Each side shelf of a folding grill cart ends in a handle. On one side the user lifts the cart open by it, with up to 230 N. On the other it serves as a foot, with about 90 N, when the folded grill stands on end.

Datum: the middle of the shelf panel's outer edge, which bulges outward at a radius of about 710 mm.

- The handle's ends sit in pockets of the shelf's two plastic end caps, rounded inside to 15 mm radius. The pockets are centred 52 mm beyond the datum and 118 mm to either side, and close at 145 mm.
- A 4.2 mm thread-forming screw comes up from below at each of those two points.
- As a foot, the handle's outermost point must be 76 mm beyond the datum, level with the wheels.
- A gloved hand needs 40 mm behind it.

Outdoor use; 60,000 a year.

A round steel tube of 30 mm fills the caps' pockets and is comfortable to lift by. With a 1.2 mm wall in S235 it is strong enough: 230 N in the middle of a 236 mm span gives 13.6 N m, or 18 MPa on 752 mm³.

The tube is bowed, not straight. The middle has to stand 76 mm out to meet the ground with the wheels, while the ends must come back to the pockets. An arc of 660 mm radius over 14°, with 45 mm of straight tube at each end, does both. It also follows the panel's edge, so the gap for the hand stays at about 46 mm.

The straight ends let the tube slide into the caps. Each has one 3.3 mm hole, through the lower wall only, in which the screw forms its thread. The tube is powder-coated after drilling.

The model, in CadQuery:

```python
"""Shelf handle.

X points outward from the shelf and Z up. The origin lies about 241 mm inward
of the brief's datum, at the height of the tube's axis.
"""

from math import cos, radians, sin
import cadquery as cq

SIDES = (-1, 1)
PILOT = 3.3
GRAB_D = 30
GRAB_WALL = 1.2
GRAB_X = 302
GRAB_R = 660
GRAB_ANGLE = 7
GRAB_RUN = 45
GRAB_SCREW = (292.5, 118, -1)


def grab_path():
    angle = radians(GRAB_ANGLE)
    bow_x = GRAB_X - GRAB_R + GRAB_R * cos(angle)
    bow_y = GRAB_R * sin(angle)
    end_x = bow_x - GRAB_RUN * sin(angle)
    end_y = bow_y + GRAB_RUN * cos(angle)
    return (
        cq.Workplane("XY")
        .moveTo(end_x, -end_y)
        .lineTo(bow_x, -bow_y)
        .threePointArc((GRAB_X, 0), (bow_x, bow_y))
        .lineTo(end_x, end_y)
        .wire()
        .val()
    )


path = grab_path()
handle = (
    cq.Workplane(cq.Plane(path.startPoint(), (0, 0, 1), path.tangentAt(0)))
    .circle(GRAB_D / 2)
    .circle(GRAB_D / 2 - GRAB_WALL)
    .sweep(path)
)
pilots = (
    cq.Workplane("XY")
    .pushPoints([(GRAB_SCREW[0], side * GRAB_SCREW[1]) for side in SIDES])
    .circle(PILOT / 2)
    .extrude(-GRAB_D)
)

result = handle.cut(pilots)
```
